- Joins each of a wafer robot's two hands to its vacuum valve, release valve and pressure switch.
- Datum: centre of the back, which lies on a service panel; x to the robot's front, y up, z outward.
- Panel: M3 studs at (±23.5, 14.5).
- Vacuum valves, 15 mm wide, at (±9, 0): supply port 3.8 mm above centre, hand port at centre, M3 screws ±4.85 mm sideways. Coils point up.
- Release valves, 10 × 22 mm, at (±22.5, 0): supply port 3.8 mm below centre, hand port at centre, M2 screws 8.7 mm above and below. Coils point down.
- M5 hose barbs, 8.1 mm over corners: two supplies from above, four outlets below.
- Supplies: vacuum −80 kPa, air 0.2 MPa.
- Room: a cover 43 mm from the panel; valves and leads take 23 mm of it.
- 300 a year.

Separate valves would need a tee and hoses for every junction, and each adds volume that the release air must fill. One drilled block of 6061 replaces them.

Four valves abreast span 55 mm, so the block is 56 mm wide. The passages lie in two layers. Vacuum and air galleries run 11 mm above the back, at y 4.5 and −4.5. The hands' crossings run at 3.5 mm, one from each end, with 11 mm of solid metal between them. Between the layers 4.2 mm remains, so 16 mm of thickness is enough and fits the 20 mm left under the cover.

The hand ports drop between the galleries with about 2 mm of wall. The vacuum gallery stops short of x −17.5, where the air inlet passes at the same height.

Galleries and crossings are 3.3 mm holes from the ends, closed by M4 plugs. These are 4 mm long and sit 0.5 mm below the ends, in thread sealant: the release valves' ports begin 4.7 mm in, and the thread runs on to 6 mm, so a longer or deeper plug would cover them. Outlets are at least 10 mm apart, so the barbs clear each other.

The part in build123d (millimetres):

```python
"""Valve manifold. All that serves the lower hand lies at -x. A crossing joins each hand to its switch, its vacuum valve and its release valve."""

from build123d import *

PITCH = {2: 0.4, 2.5: 0.45, 3: 0.5, 4: 0.7, 5: 0.8, 6: 1, 8: 1.25}
CLEAR = {2: 2.4, 2.5: 2.9, 3: 3.4, 4: 4.5, 5: 5.5, 6: 6.6, 8: 9}


def grid(xs, ys):
    return [(x, y) for x in xs for y in ys]


def both(*sizes):
    return [side * size for size in sizes for side in (-1, 1)]


MANIFOLD_W = 56
MANIFOLD_H = 36
MANIFOLD_T = 16
MANIFOLD_STUDS = grid(both(23.5), [14.5])
GALLERY_Y = 4.5
GALLERY_Z = 11
OUTLET_Z = 5
CROSSING_Z = 3.5
INLET_X = [0, -17.5]
HAND_OUTLET_X = 19
VALVES = grid(both(9), [0])
VALVE_PORT_D = 1.6
VALVE_PORTS = grid([0], [3.8, 0])
VALVE_SCREWS = grid(both(4.85), [0])
RELEASES = grid(both(22.5), [0])
RELEASE_PORTS = grid([0], [-3.8, 0])
RELEASE_SCREWS = grid([0], both(8.7))
DUCT_D = 3.3
UP, DOWN, FRONT, REAR, LEFT, RIGHT = (0, 0, 0), (180, 0, 0), (90, 0, 0), (-90, 0, 0), (0, -90, 0), (0, 90, 0)
ON = (Align.CENTER, Align.CENTER, Align.MIN)
UNDER = (Align.CENTER, Align.CENTER, Align.MAX)
CUT = Mode.SUBTRACT


def spots(points, level, way=UP):
    """Places on the face at level that looks that way; points are its two other coordinates."""
    axis = 2 if way in (UP, DOWN) else 1 if way in (FRONT, REAR) else 0
    return [Location((*p[:axis], level, *p[axis:]), way) for p in points]


def on(frames, places):
    return [frame * place for frame in frames for place in places]


def drill(places, d, depth, point=False):
    with Locations(*places):
        Cylinder(d / 2, depth, align=UNDER, mode=CUT)
        if point:
            with Locations((0, 0, -depth)):
                Cone(0, d / 2, 0.3 * d, align=UNDER, mode=CUT)


def tap(places, m, depth):
    """A blind thread, its core drilled two pitches further."""
    drill(places, m - PITCH[m], depth + 2 * PITCH[m], point=True)
    drill(places, m, depth)


def at(point, z, angle=0):
    return Pos(*point, z) * Rot(0, 0, angle)


MANIFOLD_ENDS = list(zip(both(MANIFOLD_W / 2), (LEFT, RIGHT)))
GALLERIES = [spot for end in MANIFOLD_ENDS for spot in spots([(-GALLERY_Y, GALLERY_Z)], *end)] + spots([(GALLERY_Y, GALLERY_Z)], *MANIFOLD_ENDS[1])  # air, air, vacuum
CROSSINGS = [spot for end in MANIFOLD_ENDS for spot in spots([(0, CROSSING_Z)], *end)]  # lower hand, upper hand
INLETS = spots(grid(INLET_X, [GALLERY_Z]), MANIFOLD_H / 2, REAR)  # vacuum, air
OUTLETS = spots(grid(both(VALVES[1][0], HAND_OUTLET_X), [OUTLET_Z]), -MANIFOLD_H / 2, FRONT)  # lower and upper switch, lower and upper hand


def duct(mouth, length):
    """A gallery or crossing, closed by an M4 plug."""
    drill([mouth], DUCT_D, length + 2.5, point=True)
    drill([mouth], 4, 6)


with BuildPart() as manifold:
    Box(MANIFOLD_W, MANIFOLD_H, MANIFOLD_T, align=ON)
    drill(spots(MANIFOLD_STUDS, MANIFOLD_T), CLEAR[3], MANIFOLD_T)
    duct(GALLERIES[0], MANIFOLD_W)
    drill([GALLERIES[1]], 4, 6)
    duct(GALLERIES[2], MANIFOLD_W / 2 + VALVES[1][0])
    for valves, (supply, _) in ((RELEASES, RELEASE_PORTS), (VALVES, VALVE_PORTS)):
        drill(on(spots(valves, MANIFOLD_T), [at(supply, 0)]), VALVE_PORT_D, MANIFOLD_T - GALLERY_Z)
        drill(spots(valves, MANIFOLD_T), VALVE_PORT_D, MANIFOLD_T - CROSSING_Z)
    for mouth in CROSSINGS:
        duct(mouth, MANIFOLD_W / 2 - VALVES[1][0])
    for inlet, y in zip(INLETS, both(GALLERY_Y)):
        drill([inlet], 2.5, MANIFOLD_H / 2 + y)
    drill(OUTLETS, 2.5, MANIFOLD_H / 2, point=True)
    tap(INLETS + OUTLETS, 5, 6)
    tap(on(spots(VALVES, MANIFOLD_T), spots(VALVE_SCREWS, 0)), 3, 8)
    tap(on(spots(RELEASES, MANIFOLD_T), spots(RELEASE_SCREWS, 0)), 2, 5)

result = manifold.part
```
